- Three of these springs surround a gramophone's governor shaft. Each carries a 14 g weight at its middle; as the weights fly out, the springs draw a sliding disc along the shaft.
- Each end lies on a flat seat 7 mm long and 6.9 mm wide, with an M2 hole at its middle. The two holes are 61 mm apart at rest. One seat is on a collar that a set screw locks on the shaft; the other is on the disc, which at rest stands against a stop.
- The weight has an M2 hole and a round foot 5 mm across.
- At rest the spring must push the seats lightly apart. At the running speed of 936 rpm its middle stands 6.2 mm out, and it must last for years of starts.
- Yearly need: 1,200.

Here the weight's pull sets the thickness, and fatigue limits it. Each half of the spring bends as an S over about 23.5 mm. At 6.2 mm, the strain at its ends is 0.075 × 6 × 6.2 / 23.5² = 0.5% for a 0.15 mm strip. At 0.3 mm it would be 1%, too much for spring steel that flexes at every start. It would also be eight times as stiff, so at 936 rpm the weight could not draw it out by 6.2 mm; a strip thinner than 0.15 mm would stand that far out at a lower speed.

The strip is 5 mm wide, to lie within the seats and match the weight's foot. It is cut flat, with three 2.2 mm holes for M2 screws. Flat, its outer holes are about 0.1 mm further apart than those of the seats at rest, so there it bows by 1.6 mm and presses the seats apart. The screws' play in the 2.2 mm holes could swallow that 0.1 mm. So the springs are screwed down flat while the collar is loose; the collar is then pushed toward the disc until their middles stand 1.6 mm out, and locked. The shape shown is this mounted one: flat at the ends and the middle, with gentle bends between.

CAD program (CadQuery, mm):

```python
"""Governor leaf, drawn as mounted. Flat when free; the collar holds it a little bowed, so that it presses the disc against its stop."""

import math
import cadquery as cq

LEAF_SEAT = 7
LEAF_FREE = 54
LEAF_W = 5
LEAF_T = 0.15
LEAF_BOW = 4
LEAF_R = 10
CLEAR = {1.6: 1.8, 2: 2.2, 3: 3.4, 4: 4.5, 5: 5.5}


def sin(angle):
    return math.sin(math.radians(angle))


def cos(angle):
    return math.cos(math.radians(angle))


LEAF_RAMP = (LEAF_FREE - LEAF_SEAT - 4 * LEAF_R * sin(LEAF_BOW)) / 2 / cos(LEAF_BOW)

# run and rise of a bend and of a ramp
bend_x, bend_z = LEAF_R * sin(LEAF_BOW), LEAF_R * (1 - cos(LEAF_BOW))
ramp_x, ramp_z = LEAF_RAMP * cos(LEAF_BOW), LEAF_RAMP * sin(LEAF_BOW)

start = (-LEAF_FREE / 2 - LEAF_SEAT, LEAF_T / 2)
path = (
    cq.Workplane("XZ")
    .moveTo(*start)
    .line(LEAF_SEAT, 0)
    .tangentArcPoint((bend_x, bend_z))
    .line(ramp_x, ramp_z)
    .tangentArcPoint((bend_x, bend_z))
    .line(LEAF_SEAT, 0)
    .tangentArcPoint((bend_x, -bend_z))
    .line(ramp_x, -ramp_z)
    .tangentArcPoint((bend_x, -bend_z))
    .line(LEAF_SEAT, 0)
    .wire()
)

result = (
    cq.Workplane("YZ", origin=(start[0], 0, start[1]))
    .rect(LEAF_W, LEAF_T)
    .sweep(path, transition="transformed")
    .copyWorkplane(cq.Workplane("XY", origin=(0, 0, LEAF_W)))
    .rarray((LEAF_FREE + LEAF_SEAT) / 2, 1, 3, 1)
    .hole(CLEAR[2])
)
```
